Inside a robot's base the cable trunk runs from the connector plate toward the waist. It must be held on the way, so that the twist of the waist never reaches the plugs.
- The plate is wired on the bench, so the trunk's clamp has to be carried by the plate itself. It offers two M5 threads, 30 mm apart on a level line; the point midway on its inner face is the datum.
- The clamp's middle belongs 177.5 mm in from the plate and 2.5 mm below the datum, with its bore pointing away from the plate.
- Clamp: a split block, 56 mm across and 24 along the bore, 20 mm from its seat to the bore's centre, two M5 screws 43 mm apart.
- Load: the trunk's weight in a hard stop, about 40 N.
- Dry inside, some dust; 300 a year.

A bent strip reaches that far with one fold. I cut it from 5 mm DC01, because the clamp's M5 threads can then be tapped straight into the sheet, with no loose nuts in a closed base.

The foot is 48 by 20 mm with two 5.5 mm holes. From it a strip 24 wide turns inward through 90° and forms a shelf, 22.5 mm below the screws. With the clamp's 20 mm that puts the bore where it's wanted. At the end the strip widens to 56 for the clamp's two screws.

Where the bend meets the foot, 40 N × 175 mm make 7 N m, and the 24 x 5 section sees 70 MPa, half the sheet's yield of 140.

The wider foot stops 5 mm short of the bend line, so its ears stay flat in the press. Laser and brake need no tooling, and grey paint finishes it.

The model, in CadQuery:

```python
"""Base cable bracket, from the datum on the plate: x level along the plate, y upward, z into the base."""

import math
import cadquery as cq

BEND = 1.5  # inside radius, in sheet thicknesses
CLEAR = {4: 4.5, 5: 5.5, 6: 6.6, 8: 9, 10: 11, 12: 13.5, 16: 17.5}
HEAVY = 5
TRUNK_BORE = 30

WIDTH = 24  # of the upright strip
FOLD_Y = -15  # where the bend starts
INNER = BEND * HEAVY
OUTER = INNER + HEAVY
FRONT = FOLD_Y - INNER  # faces of the upright strip
BACK = FOLD_Y - OUTER
TOP = OUTER + 160
CLAMP_Z = OUTER + 165
DIAGONAL = math.sqrt(0.5)

# Plate with its two screw holes
plate = (
    cq.Workplane("XY")
    .rect(48, 20)
    .extrude(HEAVY)
    .edges("|Z")
    .fillet(3)
    .faces(">Z")
    .workplane()
    .rarray(30, 1, 2, 1)
    .hole(CLEAR[5])
)

# Neck, bend and upright strip, drawn from the side
strip = (
    cq.Workplane("YZ")
    .moveTo(-10, 0)
    .lineTo(FOLD_Y, 0)
    .threePointArc((FOLD_Y - OUTER * DIAGONAL, OUTER - OUTER * DIAGONAL), (BACK, OUTER))
    .lineTo(BACK, TOP)
    .lineTo(FRONT, TOP)
    .lineTo(FRONT, OUTER)
    .threePointArc((FOLD_Y - INNER * DIAGONAL, OUTER - INNER * DIAGONAL), (FOLD_Y, HEAVY))
    .lineTo(-10, HEAVY)
    .close()
    .extrude(WIDTH / 2, both=True)
)

# Seat of the trunk clamp, with M5 threads
seat = (
    cq.Workplane("XZ", origin=(0, FRONT, CLAMP_Z))
    .rect(TRUNK_BORE + 26, 24)
    .extrude(HEAVY)
    .edges("|Y")
    .fillet(4)
    .faces(">Y")
    .workplane()
    .rarray(TRUNK_BORE + 13, 1, 2, 1)
    .hole(5)
)

result = plate.union(strip).union(seat)
```
